- Holds a strap roller at the right height above a plate in a rowing machine's drive.
- Below: a flat 3 mm steel plate with a 10.3 mm hole. Above: a spacer ring, 14 mm across, whose lower face lies 30.5 mm above the plate. An M10 bolt passes through plate, post, ring and roller, and clamps them.
- The strap runs 51 mm above the plate and pushes the roller sideways with up to 420 N at each stroke.
- The plate must not dish, nor the roller lean, under that push.
- Nearest obstacle: a screw head 9.5 mm across, centred 23.6 mm from the bolt's axis.
- 3,000 a year, indoors.

What matters is the tipping moment at the foot: 420 N x 51 mm = 21.4 Nm. The bolt's tension resists it, with the foot's radius as lever. A post as slim as the ring above, 14 mm, would need 21,400/7 = 3,060 N of tension just to stay upright. At 30 mm across it needs 1,430 N, and the push is spread over far more of the thin plate.

A post of 30 mm still clears the neighbouring screw head by nearly 4 mm.

The rest is simple: a plain mild steel tube, turned to 30.5 mm length with both ends square, since they set the roller's height and lean. The bore is 10.2 mm, so the bolt centres it. Zinc plating is enough indoors.

CAD program (FreeCAD, mm):

```python
"""Guide post."""

import FreeCAD as App
import Part
from FreeCAD import Vector

PLATE = 3
ROLLER_W = 32
SHIM = 4.5
SPACER_BORE = 10.2
HUB = ROLLER_W / 2 + SHIM
CRADLE_Z = 103
DRUM_Z = 139
DRUM_H = 36
STRAP_Z = DRUM_Z + DRUM_H / 2
POST_D = 30
POST_L = STRAP_Z - HUB - CRADLE_Z - PLATE
d = POST_D
bore = SPACER_BORE
length = POST_L

result = Part.makeCylinder(d / 2, length).cut(Part.makeCylinder(bore / 2, length))
Part.show(result)
```
